- Guards the underside of a quadcopter's nose and closes the hollow web there.
- Measure from the frame centre: x forward, z = 0 at the underside of the body and of the lower plate.
- Two M2 x 16 screws pass up through it at x 80, y ±12.1, then through 10.5 mm of body into the camera guard's feet, which need 3 mm of thread.
- One M2 screw holds the lower plate to a post at x 29.2, y 0, and can share the joint.
- Rings of 41.3 mm outside radius stand at x 46.5, y ±46.5.
- Floor: z −8. Screw heads are 1.3 mm high and must stay 4 mm off it.
- Ribs at x 40 and 57 back the skid from above.
- Stones push up with up to 100 N. Yearly need: 1,000.

Three screws already pass this spot, so the skid is clamped by them and needs none of its own. The front tab is 2.5 mm thick: 16 − 10.5 − 2.5 leaves the 3 mm of thread that the camera guard needs, and the heads stay 4.2 mm off the floor.

Toward the centre a tongue reaches under the lower plate to the post's screw. It is 1.5 mm thick there and slopes down to the full 3.5 mm between x 31.5 and 38.5, so it doesn't catch when the craft slides backward.

Between them is a hollow tray with a 1.2 mm floor and leaning sides 1.04 mm thick (1.2 mm measured level), cut to the rings with 0.25 mm of play. The ribs above back its rim. I mould it in polycarbonate, which is tough enough for stones; all of it opens up or down from the seating face, so two mould plates do.

The model, in build123d:

```python
"""Nose skid."""

from build123d import *

ROTOR = 46.5  # each rotor axis from the centre, in x and y
POST_AT = 29.2
M2_CLEAR = 2.2
PLAY = 0.25
WALL_R = 41.3
WEB_HALF = 23.5
NOSE_SCREW = (12.1, -80)
SKID_H, SKID_BEVEL, SKID_WALL, SKID_ROUND = 3.5, 2, 1.2, 0.6
NOSE_SKID_PLAN = [(36.5, -11), (73.5, -18.5), (77.7, -14.6), (77.7, 14.6), (73.5, 18.5), (36.5, 11)]
NOSE_TAB, NOSE_TAB_T = [(74.8, -12), (76.5, -15.2, 1), (82.7, -15.2, 2), (82.7, 15.2, 2), (76.5, 15.2, 1), (74.8, 12)], 2.5
NOSE_TONGUE, NOSE_TONGUE_T = [(39.5, -3.8), (31.3, -4.8, 2), (23.6, 0, 2.9), (31.3, 4.8, 2), (39.5, 3.8)], 1.5
TONGUE_SLOPE = (31.5, 38.5)
DOWN = (Align.CENTER, Align.CENTER, Align.MAX)


def outline(corners):
    """A polygon whose corners are (x, y) or (x, y, radius)."""
    with BuildSketch() as sketch:
        Polygon(*[c[:2] for c in corners], align=None)
        for x, y, radius in (c for c in corners if len(c) == 3 and c[2]):
            fillet(sketch.vertices().sort_by_distance((x, y, 0))[0], radius)
    return sketch.sketch


def prism(sketch, z0, z1, draft=0):
    with BuildPart() as part:
        with BuildSketch(Plane.XY.offset(z0)):
            add(sketch)
        extrude(amount=z1 - z0, taper=draft)
    return part.part


def skid_body(plan, wall=0):
    """The waisted, bevelled pad between two rings; with a wall, its shape that far inside."""
    height, bevel = SKID_H - wall, SKID_BEVEL * (SKID_H - wall) / SKID_H
    edge = WALL_R + PLAY + wall
    with BuildPart() as body:
        for z, inset in ((0, wall), (-height, wall + bevel)):
            with BuildSketch(Plane.XY.offset(z)):
                add(outline(plan))
                if inset:
                    offset(amount=-inset, kind=Kind.INTERSECTION)
        loft(ruled=True)
        with Locations((ROTOR, ROTOR), (ROTOR, -ROTOR)):
            Cone(edge + bevel, edge, height, align=DOWN, mode=Mode.SUBTRACT)
    return body.part


def skid_room(plan):
    with BuildPart() as room:
        add(skid_body(plan, SKID_WALL))
        fillet(room.faces().sort_by(Axis.Z)[0].edges(), SKID_ROUND)
    return room.part


NOSE_SKID_SCREWS = [(-NOSE_SCREW[1], NOSE_SCREW[0]), (-NOSE_SCREW[1], -NOSE_SCREW[0]), (POST_AT, 0)]

with BuildPart() as tongue:
    add(prism(outline(NOSE_TONGUE), -SKID_H, 0))
    with BuildSketch(Plane.XZ):
        add(outline([(0, -NOSE_TONGUE_T), (TONGUE_SLOPE[0], -NOSE_TONGUE_T), (TONGUE_SLOPE[1], -SKID_H), (0, -SKID_H)]))
    extrude(amount=WEB_HALF, both=True, mode=Mode.SUBTRACT)
with BuildPart() as skid:
    add(skid_body(NOSE_SKID_PLAN))
    add(prism(outline(NOSE_TAB), -NOSE_TAB_T, 0))
    add(tongue.part)
    add(skid_room(NOSE_SKID_PLAN), mode=Mode.SUBTRACT)
    with Locations(*NOSE_SKID_SCREWS):
        Hole(M2_CLEAR / 2)

result = skid.part
```
